This is the fixed foot of a 2 m robot arm. It carries the turning turret and houses its cables. Heights count from the floor, radii from the vertical turning axis.

- Floor: M20 anchors on a 330 mm square; plinth top 450 mm square.
- Reducer output: its face points down at height 140, diameter 160, with fifteen M10 threads within radius 67. Its screws go in from below.
- Turret skirt: inside radius 198, lower edge at 206. The deck above is at 224.
- Two cables roll in a loop at radii 133 and 162, heights 42 to 200, in sleeves of 22 and 28 mm.
- Connector box at the rear: four M6, 92 high by 128 wide. Cables pass into it. Its seat is 240 mm behind the axis, and the screws centre on height 76.5.
- Angles count from the rear, anticlockwise seen from above. A 10 mm dowel clocks the reducer at radius 70 and -90 degrees. The reducer's grease pipe, 14 mm thick with an M10 x 1 thread, runs outward at 40 degrees and height 124.
- One M6 holds the cables' lower clamp, at radius 146, -42 degrees and height 22. A cable guard stands inside the loop, from radius 115.5 to 118.5.
- At the turret's zero a 5 mm setting pin goes up into its skirt, at radius 203.5 and -35 degrees.
- A 25 mm stop pin stands 215 mm behind the axis. It is struck at height 196 with up to 38 kN.
- Turning torque 3,000 N m, tilting moment 3,500 N m.
- Coolant must drain. 400 a year.

The reducer needs a stiff seat in the middle and the cables need a ring of free space round it. That gives a hollow pedestal inside a drum, with a neck at the rear. Ductile iron, sand cast and milled, makes this in one piece at 400 a year.

The pedestal is open below, so a driver reaches the M10 screws through a top 26 mm thick. The drum wall is 11 mm at the top. It rises to 216, which is 10 mm inside the turret's skirt, to shed splashes. Eight 8 mm holes drain the well.

The foot is 396 mm square and 20 thick. It stands on four machined corner pads, with the rest relieved 3.5 mm so that it cannot rock on its middle. Tilting toward a corner loads one anchor most, with 3,500 / 0.467 = 7.5 kN.

The stop pin's socket is 54 mm deep, with 12.5 mm of iron between it and the neck's rear face.

The model, in FreeCAD:

```python
"""Base."""

import math
import FreeCAD as App
import Part
from FreeCAD import Vector

DRAFT = 1.2  # degrees on cast walls
STOCK = 3  # on cast faces that are machined
LEAD = 0.5
PITCH = {3: 0.5, 4: 0.7, 5: 0.8, 6: 1, 8: 1.25, 10: 1.5, 12: 1.75, 16: 2}
CORE_HOLE = {3: 2.5, 4: 3.3, 5: 4.2, 6: 5, 8: 6.8, 10: 8.5, 12: 10.2, 16: 14}
PORT_THREAD = 13  # a port is tapped so deep and no further
CLEAR = {3: 3.4, 4: 4.5, 5: 5.5, 6: 6.6, 8: 9, 10: 11}
SINK = {3: 6.5, 4: 8, 5: 10, 6: 11, 8: 15, 10: 18}
DRILL_POINT = 140
LINK_DOWEL = (10, 20)


def frame(origin, x_dir, z_dir):
    return App.Placement(origin, App.Rotation(x_dir, z_dir.cross(x_dir), z_dir, "ZXY"))


def across_x(x, way=1, y=0, z=0):
    """A plane square to x that faces way; its x is the piece's z."""
    return frame(Vector(x, y, z), Vector(0, 0, 1), Vector(way, 0, 0))


def across_y(y, way=1, x=0, z=0):
    """A plane square to y that faces way; its x is the piece's x."""
    return frame(Vector(x, y, z), Vector(1, 0, 0), Vector(0, way, 0))


def across_z(z, way=1, x=0, y=0):
    return frame(Vector(x, y, z), Vector(1, 0, 0), Vector(0, 0, way))


def polar(r, angle):
    return r * math.cos(math.radians(angle)), r * math.sin(math.radians(angle))


def radial(angle, r, z):
    """A plane that faces away from the z axis, at an angle from x."""
    return frame(Vector(*polar(r, angle), z), Vector(0, 0, 1), Vector(*polar(1, angle), 0))


def ring(pcd, count, start=0):
    return [polar(pcd / 2, start + k * 360 / count) for k in range(count)]


def corners(a, b):
    return [(a, b), (-a, b), (-a, -b), (a, -b)]


def lean(height, draft=DRAFT):
    """How far a drafted wall of that height leans."""
    return height * math.tan(math.radians(draft))


def outline(points, origin=Vector(0, 0, 0), x_dir=Vector(1, 0, 0), y_dir=Vector(0, 1, 0)):
    """A closed wire through points (x, y) or (x, y, corner radius)."""
    at = [origin + x_dir * p[0] + y_dir * p[1] for p in points]
    bends = []
    for i, p in enumerate(points):
        corner = at[i]
        if len(p) > 2 and p[2]:
            r = p[2]
            a = (at[i - 1] - corner).normalize()
            b = (at[(i + 1) % len(at)] - corner).normalize()
            half = a.getAngle(b) / 2
            run = r / math.tan(half)
            middle = corner + (a + b).normalize() * (r / math.sin(half) - r)
            bends.append((corner + a * run, middle, corner + b * run))
        else:
            bends.append((corner, None, corner))
    edges = []
    for i, (start, middle, end) in enumerate(bends):
        if middle is not None:
            edges.append(Part.Arc(start, middle, end).toShape())
        edges.append(Part.LineSegment(end, bends[(i + 1) % len(bends)][0]).toShape())
    return Part.Wire(edges)


def oblong(x0, x1, y0, y1, r=0, *where):
    return outline([(x0, y0, r), (x1, y0, r), (x1, y1, r), (x0, y1, r)], *where)


def turned(profile):
    """Revolves points (r, z) or (r, z, corner radius) about z."""
    wire = outline(profile, Vector(0, 0, 0), Vector(1, 0, 0), Vector(0, 0, 1))
    return Part.Face(wire).revolve(Vector(0, 0, 0), Vector(0, 0, 1), 360)


def drafted(x0, x1, y0, y1, r, z0, z1):
    """A cast block from z0 to z1 that narrows away from the top of the foot, where its size is given."""
    wires = []
    for z in (z0, z1):
        d = lean(abs(z - FOOT_T))
        wires.append(oblong(x0 + d, x1 - d, y0 + d, y1 - d, r - d, Vector(0, 0, z)))
    return Part.makeLoft(wires, True, True)


def holes(kind, plane, spots, d, depth, through=False, above=0):
    """Tools for a group of holes: "drill", "ream", "flat" (counterbore or spot face) and "tap"."""
    r, top = d / 2, above
    if through or kind == "flat":
        profile = [(0, top), (r, top), (r, -depth), (0, -depth)]
    else:
        core, floor = (CORE_HOLE[d] / 2, depth + 2 * PITCH[d]) if kind == "tap" else (r, depth)
        step = [(r, -depth), (core, -depth)] if kind == "tap" else []
        profile = [(0, top), (r, top), *step, (core, -floor), (0, -floor - core / math.tan(math.radians(DRILL_POINT / 2)))]
    tool = turned(profile)
    return [tool.transformed((plane * App.Placement(Vector(x, y, 0), App.Rotation())).toMatrix()) for x, y in spots]


def sunk(plane, spots, m, sink, depth, above=0):
    """Clearance holes for cap screws whose heads sit sink under the plane."""
    return [holes("drill", plane, spots, CLEAR[m], depth, True, above), holes("flat", plane, spots, SINK[m], sink, False, above)]


def dowel_holes(plane, spots, dowel, kind="ream"):
    d, length = dowel
    return holes(kind, plane, spots, d, length / 2 + 1)


def seat(d, depth, floor, lead=LEAD):
    """A bore from its floor up, with a lead-in at its mouth."""
    r = d / 2
    return turned([(0, floor), (r, floor), (r, floor + depth - lead), (r + lead, floor + depth), (0, floor + depth)])


CLAMP_R = 146
CLAMP_H = 40
CLAMP_EYE = CLAMP_H / 2
CYCLOID_OUTPUT, CYCLOID_FACE, CYCLOID_DOWEL_R = 160, 42, 70
CYCLOID_PATTERN = [polar(r, a + g) for g in (30, 150, 270) for r, a in ((67, -18), (67, 0), (67, 18), (48, -13), (48, 13))]

FOOT, FOOT_T, FOOT_PAD, FOOT_RELIEF = 396, 20, 120, 3.5
DRUM_R, DRUM_TOP, DRUM_WALL = 197, 216, 11
PEDESTAL_R, PEDESTAL_TOP, PEDESTAL_HOLLOW, PEDESTAL_UNDER = 110, 150, 94, 114
NECK_X, NECK_HALF, NECK_Z = 240, 76, (8, 145)
NECK_WINDOW = (53, 23, 86)  # half width, bottom, top
STOP1_R, STOP_PIN_D, STOP_PIN_Z = 215, 25, (92, 204)
STOP_GROOVE_D = 22
STOP_GROOVE_Z = 110
STOP_SET_Y = 30
MARK1_ANGLE, MARK1_R, MARK1_Z, MARK1_PIN = -35, 203.5, (170, 182), 5  # at zero a setting pin passes this lug into the turret's skirt
ANCHOR, JACK = 165, (167, 131)
OUTPUT1 = across_z(182 - CYCLOID_FACE)
STOP1 = across_z(NECK_Z[1], x=STOP1_R)
NECK_FACE = across_x(NECK_X, z=sum(NECK_Z) / 2)
NECK_SCREWS = corners(46, 64)
GREASE_ANGLE = 40
GREASE_R = 107
PIPE_D = 14
GREASE_WAY = radial(GREASE_ANGLE, GREASE_R, 124)  # to the middle of reducer 1, piped out through the drum
GUARD_R = 115.5
GUARD_STEP = 34
CLAMP_ANGLE, TRUNK_Z = -42, 42  # where the base holds the harness
BASE_CLAMP = across_z(TRUNK_Z - CLAMP_EYE, 1, *polar(CLAMP_R, CLAMP_ANGLE))
BASE_HOLES = [
    holes("drill", across_z(0, -1), corners(ANCHOR, ANCHOR), 22, FOOT_T, True),
    holes("flat", across_z(FOOT_T), corners(ANCHOR, ANCHOR), 40, 2),  # for M20 washers, DIN 974
    holes("ream", across_z(0, -1), corners(*JACK), 12, FOOT_T, True),
    holes("tap", across_z(0, -1), corners(*JACK[::-1]), 12, FOOT_T, True),
    *sunk(across_z(PEDESTAL_UNDER, -1), CYCLOID_PATTERN, 10, 1.5, OUTPUT1.Base.z - PEDESTAL_UNDER),
    holes("drill", OUTPUT1, [(0, 0)], 10, OUTPUT1.Base.z - GREASE_WAY.Base.z + 4),
]
BASE_DOWEL = dowel_holes(OUTPUT1, [(0, -CYCLOID_DOWEL_R)], LINK_DOWEL)
STOP1_HOLES = [holes("ream", STOP1, [(0, 0)], STOP_PIN_D, NECK_Z[1] - STOP_PIN_Z[0] + 1), holes("drill", STOP1, [(0, 0)], 8, NECK_Z[1] - NECK_WINDOW[2], True)]
STOP_SET_HOLES = [holes("drill", across_y(NECK_HALF, x=STOP1_R, z=STOP_GROOVE_Z), [(0, 0)], CLEAR[8], NECK_HALF - STOP_SET_Y),
                  holes("tap", across_y(STOP_SET_Y, x=STOP1_R, z=STOP_GROOVE_Z), [(0, 0)], 8, STOP_SET_Y - STOP_GROOVE_D / 2, True)]
MARK1_HOLE = holes("ream", across_z(MARK1_Z[1]), [polar(MARK1_R, MARK1_ANGLE)], MARK1_PIN, MARK1_Z[1] - MARK1_Z[0], True)
GREASE_HOLES = [
    holes("drill", radial(GREASE_ANGLE, DRUM_R, GREASE_WAY.Base.z), [(0, 0)], PIPE_D + 0.5, 20, True),
    holes("drill", GREASE_WAY, [(0, 0)], 9, GREASE_R - 2, above=1),
    holes("tap", GREASE_WAY, [(0, 0)], 10, PORT_THREAD, True, 1),  # grease port, M10 x 1
]
BASE_CLAMP_HOLE = holes("tap", BASE_CLAMP, [(0, 0)], 6, 12)
BASE_DRAINS = holes("drill", across_z(FOOT_T), ring(290, 8, 22.5), 8, FOOT_T, True)
NECK_HOLES = holes("tap", NECK_FACE, NECK_SCREWS, 6, 14)


def neck_window():
    half, low, high = NECK_WINDOW
    wire = oblong(low, high, -half, half, 7, Vector(160, 0, 0), Vector(0, 0, 1), Vector(0, -1, 0))
    return Part.Face(wire).extrude(Vector(NECK_X + 10 - 160, 0, 0))


def mark_lug():
    r0, r1, half, z = DRUM_R - 5, MARK1_R, 13 / 2, MARK1_Z[0]
    nose = Part.Arc(Vector(r1, -half, z), Vector(r1 + half, 0, z), Vector(r1, half, z)).toShape()
    sides = Part.makePolygon([Vector(r1, half, z), Vector(r0, half, z), Vector(r0, -half, z), Vector(r1, -half, z)])
    lug = Part.Face(Part.Wire([nose] + sides.Edges)).extrude(Vector(0, 0, MARK1_Z[1] - z))
    return lug.rotated(Vector(0, 0, 0), Vector(0, 0, 1), MARK1_ANGLE)


def base_casting():
    foot = drafted(-FOOT / 2, FOOT / 2, -FOOT / 2, FOOT / 2, 5, FOOT_T, FOOT_RELIEF)
    parts = []
    near = FOOT / 2 - FOOT_PAD
    for sx, sy in corners(1, 1):
        x0, x1 = sorted((sx * near, sx * FOOT / 2))
        y0, y1 = sorted((sy * near, sy * FOOT / 2))
        parts.append(drafted(x0, x1, y0, y1, 5, FOOT_RELIEF, -STOCK))
    parts.append(turned([(0, FOOT_T), (DRUM_R, FOOT_T), (DRUM_R - lean(DRUM_TOP - FOOT_T), DRUM_TOP), (0, DRUM_TOP)]))
    neck = (150, NECK_X + STOCK + lean(NECK_Z[1]), -NECK_HALF - 1, NECK_HALF + 1, 4)
    parts.append(drafted(*neck, FOOT_T, NECK_Z[1]))
    parts.append(drafted(*neck, FOOT_T, NECK_Z[0]))
    parts.append(mark_lug())
    casting = foot.multiFuse(parts).removeSplitter()
    # the well for the harness, round the pedestal that carries reducer 1
    well, top = DRUM_R - lean(DRUM_TOP - FOOT_T) - DRUM_WALL, PEDESTAL_TOP + STOCK
    casting = casting.cut(turned([
        (0, top - 10), (76, top - 10, 3), (77, top), (PEDESTAL_R - 4, top, 4), (PEDESTAL_R, GUARD_STEP, 2), (GUARD_R - 1, GUARD_STEP, 2), (GUARD_R - 0.5, FOOT_T),
        (well - 3.6, FOOT_T, 5), (well, DRUM_TOP), (well, DRUM_TOP + 1), (0, DRUM_TOP + 1)]))
    casting = casting.cut(turned([(0, -10), (PEDESTAL_HOLLOW + 2, -10), (PEDESTAL_HOLLOW - 2, PEDESTAL_UNDER, 10), (0, PEDESTAL_UNDER)]))
    x, y, z = BASE_CLAMP.Base
    height = z - (FOOT_T - 1)
    casting = casting.fuse(Part.makeCone(29 / 2, 29 / 2 - lean(height, 2), height, Vector(x, y, FOOT_T - 1))).removeSplitter()
    return casting.cut(neck_window())


base = base_casting()
base = base.cut(Part.makeBox(2 * FOOT, 2 * FOOT, 10, Vector(-FOOT, -FOOT, -10)))
base = base.cut(Part.makeBox(10, 180, 160, NECK_FACE.Base - Vector(0, 90, 80)))
base = base.cut(Part.makeCylinder(PEDESTAL_R + 2, 10, Vector(0, 0, PEDESTAL_TOP)))
base = base.cut(seat(CYCLOID_OUTPUT, 10, OUTPUT1.Base.z))
for tools in [*BASE_HOLES, BASE_DOWEL, *STOP1_HOLES, *STOP_SET_HOLES, MARK1_HOLE, *GREASE_HOLES, BASE_CLAMP_HOLE, BASE_DRAINS, NECK_HOLES]:
    base = base.cut(tools)

result = base.removeSplitter()
Part.show(result)
```
